On a milking arm, a worm motor folds the brush unit in and out, and this part passes its torque to a tolerance ring that slips at 30 N m when a cow kicks. The shaft is 14 mm in diameter with a 5 mm key, 18 mm long and standing 2 mm proud, and runs 20.6 mm from its shoulder to its end, where a washer is screwed on. The ring, 26 mm inside and 15 mm wide, begins 2 mm above the shoulder inside the unit's hub, which has a 35 mm recess with its floor 17 mm above the shoulder and must not lift off; the place is washed daily, and 200 are needed a year.

I turn the sleeve from 304 bar and broach the keyway. It fills the shaft from shoulder to end, 20.6 mm.

**Ring seat.** The outside is 26.04 mm, slightly over the ring's bore, so the ring grips. A 1.5 mm chamfer at the lower end leads it in, and the straight part above is long enough for all 15 mm of it.

**Flange.** At the top the sleeve widens to 34 mm, which fits the hub's recess. It stands 0.3 mm above the recess floor. The hub turns freely under it, but cannot lift further than that.

**Key.** At slip, 30 N m on a 7 mm radius is 4,290 N. Over 18 × 2 mm of key flank that is about 119 MPa, which 304 bears. The keyway is 2.3 mm deep and leaves 3.7 mm of wall outside it.

The part in FreeCAD (millimetres):

```python
"""Slip sleeve. Z points up, and the shaft's shoulder lies at z = 197."""

import math
import FreeCAD as App
import Part
from FreeCAD import Vector

PLATE_3 = 3.04
PLATE_6 = 6.35
KEYED_BORE, KEYWAY = 14, (5, 2.3)  # DIN 6885 for shafts of 12 to 17: width, and depth in the hub
BEAM_TOP = 150
KEYED_HUB = 72
KINGPIN_Z = (155, 195)
SLIP_RING = (26, 28, 15)
SLIP_Z = 214
SLIP_FLANGE = 34
SWIVEL_MOTOR_Z, SLIP_SEAT_Z, SLIP_GRIP = BEAM_TOP - PLATE_3 - PLATE_6, KINGPIN_Z[1] + 2, 0.04
WORM_SHOULDER = 6


def turned(*profile):
    """A revolve about Z of (diameter, z) corners."""
    points = [Vector(d / 2, 0, z) for d, z in profile]
    face = Part.Face(Part.makePolygon(points + points[:1]))
    return face.revolve(Vector(0, 0, 0), Vector(0, 0, 1), 360)


def seat(mouth, floor, d, lead=0.5):
    """A bore along Z with a lead-in chamfer at its mouth."""
    inward = math.copysign(lead, floor - mouth)
    return turned((0, mouth), (d + 2 * lead, mouth), (d, mouth + inward), (d, floor), (0, floor))


def keyed_bore(a, b, d=KEYED_BORE):  # for a shaft with a DIN 6885 key
    width, depth = KEYWAY
    keyway = Part.makeBox(d / 2 + depth, width, abs(b - a), Vector(0, -width / 2, min(a, b)))
    return seat(a, b, d).fuse(keyway)


def make_slip_sleeve():
    low, top, d = SLIP_SEAT_Z, SWIVEL_MOTOR_Z + WORM_TIP, SLIP_RING[0] + SLIP_GRIP
    piece = turned((0, low), (d - 1, low), (d, low + 1.5), (d, SLIP_Z + 0.3), (SLIP_FLANGE, SLIP_Z + 0.3), (SLIP_FLANGE, top), (0, top))
    return piece.cut(keyed_bore(low, top)).removeSplitter()


WORM_TIP = WORM_SHOULDER + KEYED_HUB - 1

result = make_slip_sleeve()
Part.show(result)
```
